Air at up to 170 L/min passes through the top deck of a laboratory instrument. This part is the fixed passage between a hose coupling above and an air line below. Heights are from the deck's upper face.

- Deck and backing plate: 9 mm thick together, with a 25.5 mm hole.
- Below them: a bulkhead lock nut M25 x 1.5, 6 mm high.
- From above: a G3/8 male stud, 8 mm long, sealed by a flat washer of 24 mm outside diameter.
- From below: a swivel elbow with a G3/8 stud, 8 mm long, which seals on a flat face of 23 mm to ISO 1179-1.
- Neighbours on the deck: a bracket 22 mm behind the port's axis, and a smaller port whose nearest flat is 32 mm ahead of it.
- Pressure: about 20 kPa either way. Liquid is spilled on the deck, which is wiped with alcohol.
- 60 a year.

Two fittings and a nut are tightened on this port, so it needs a hexagon to hold. It is turned from 32 mm brass hexagon, C360, and nickel plated against the alcohol. The flats stay 6 mm clear of the bracket.

The head is 4 mm high. It covers the 25.5 mm hole by at least 3.2 mm all round, and gives the 24 mm washer a full seat.

The port is bedded in an unbroken 2 mm bead of neutral-cure silicone sealant, laid under the head all round the hole before the nut is tightened. With metal on metal alone, spilled liquid could creep under the head and down the hole, which is 0.5 mm wider than the thread, into the instrument. What squeezes out is wiped off, and the sealant has a day to cure before the deck gets wet.

The body reaches 20 mm down. Plates and nut take 15 mm of that, so the end stands 5 mm clear of the nut and the elbow can swivel. A chamfer from the M25 thread leaves the 23 mm sealing face.

G3/8 runs right through the 24 mm. The two 8 mm studs leave 8 mm between them, and one tap cuts both threads. A 2 mm undercut below the head lets the outer thread run out. The thinnest wall is there, about 3 mm.

The part in OpenSCAD (millimetres):

```openscad
// Large deck port.

$fn = 96;
eps = 0.01;

// M25 fine body thread
d = 25;
pitch = 1.5;

// G 3/8 port thread
thread_d = 16.66;

hexagon = 32;
length = 20;
face = 23;  // the lower end, a sealing face to ISO 1179-1
port_head = 4;

// Diameter and length of the run-out under a deck port's head.
relief_d = d - 1.6 * pitch;
relief_l = 2;

// The chamfer from a deck port's sealing face to its thread.
chamfer = (d - face) / 2;


// A hexagon with its flats facing y.
module hex_body(across, height) {
    cylinder(h = height, d = across / cos(30), $fn = 6);
}

// A body of revolution about z; the profile is a closed line of [diameter, z].
module turned(profile) {
    rotate_extrude()
        polygon([for (p = profile) [p[0] / 2, p[1]]]);
}


difference() {
    union() {
        hex_body(hexagon, port_head);  // bedded on the deck in silicone sealant
        turned([
            [0, eps],
            [relief_d, eps],
            [relief_d, -relief_l],
            [d, -relief_l],
            [d, chamfer - length],
            [face, -length],
            [0, -length]
        ]);
    }
    translate([0, 0, -length - eps])
        cylinder(h = port_head + length + 2 * eps, d = thread_d);
}
```
